A seated show robot stands on a cabinet with a welded frame. This plate is the cabinet's structural top and carries the robot's column. Datum: the column's axis.

- Frame: two 38.1 mm square rails run crosswise, centred 74 mm ahead of the datum and 254 mm behind it. Each has an 18 mm hole straight up through the middle of its length; the front one lets the head of a column screw through to the plate. Their outer faces, and those of the corner posts, form a rectangle 366.6 × 694.6 mm.
- Above lies a folded sheet lid, 369.6 × 697.6 mm inside, with 5 mm inner bends.
- Column foot: 180 mm flange with six M10 threads on a 150 mm circle, the first straight ahead; screws enter from below.
- A 60 mm cable passage on the datum; a 4 mm hose 9 mm ahead and 65 mm to the right.
- Two shell supports, each held by two M4 screws: 102 mm to either side, 4 mm ahead and 12 mm behind.
- Load: about 45 kg, and 50 N m fore and aft.
- Indoors; two a year.

The plate must spread a bending load into two rails and offer threads for the shell supports. I use S235 because it is welded to the frame, and laser-cut it, since every feature is a through hole.

Counting only the 180 mm under the column's flange, about 106 mm of the 7.94 mm plate is left beside the cable bore and the hose hole. Its modulus is 106 × 7.94² / 6 = 1,114 mm³, so 50 N m gives 45 MPa. The weight of 441 N between the rails adds 441 × 0.074 × 0.254 / 0.328 = 25 N m at the column's axis, or 23 MPa. The M4 holes are tapped straight into the plate.

The outline is 358 × 686 mm. That leaves 5.8 mm to the lid's walls, which clears its 5 mm bends. It also leaves both rails standing out 4.3 mm, a ledge for a fillet weld.

Six 11 mm holes take the column's screws. The outermost sees 2 × 50 / (6 × 0.075) = 222 N from the bending load. The hose gets a 14 mm hole.

The part in CadQuery (millimetres):

```python
"""Seat plate. The column's axis is at x = 24, y = 0; -x is ahead, +y is the robot's right, and z = 0 is the underside."""

import math
import cadquery as cq

T8 = 7.94
CLEAR = {2.5: 2.9, 3: 3.4, 4: 4.5, 5: 5.5, 6: 6.6, 8: 9, 10: 11}
HIP = (-60, 88, 598)
SPLAY, THIGH_SLOPE = 17, 11
BOX_FRONT = -72
BOX_BACK = 300
BOX_HALF = 350
BOX_X, BOX_DEPTH = (BOX_FRONT + BOX_BACK) / 2, BOX_BACK - BOX_FRONT
COLUMN_X = 24
CABLE_BORE = 60
FOOT_CIRCLE = 150
LEG_ROOT = 80
PELVIS_SEAM = 28
STRIP_SCREW_Y = 102


def sin(degrees):
    return math.sin(math.radians(degrees))


def cos(degrees):
    return math.cos(math.radians(degrees))


def leg_root():
    """Where the right leg's tube stands in the column's foot."""
    reach = LEG_ROOT * cos(THIGH_SLOPE)
    return HIP[0] + reach * cos(SPLAY), HIP[1] - reach * sin(SPLAY)


def seat_holes(plate, strip_d, hose_d):
    return (
        plate.faces(">Z").workplane(origin=(COLUMN_X, 0, T8))
        .hole(CABLE_BORE)
        .polarArray(FOOT_CIRCLE / 2, 0, 360, 6)
        .hole(CLEAR[10])
        .faces(">Z").workplane(origin=(0, 0, T8))
        .pushPoints([leg_root()])
        .hole(hose_d)
        .faces(">Z").workplane(origin=(PELVIS_SEAM, 0, T8))
        .rarray(16, 2 * STRIP_SCREW_Y, 2, 2)
        .hole(strip_d)
    )


plate = (
    cq.Workplane("XY", origin=(BOX_X, 0, 0))
    .box(BOX_DEPTH - 14, 2 * BOX_HALF - 14, T8, centered=(True, True, False))
    .edges("|Z")
    .fillet(6)
)

result = seat_holes(plate, 4, 14)
```
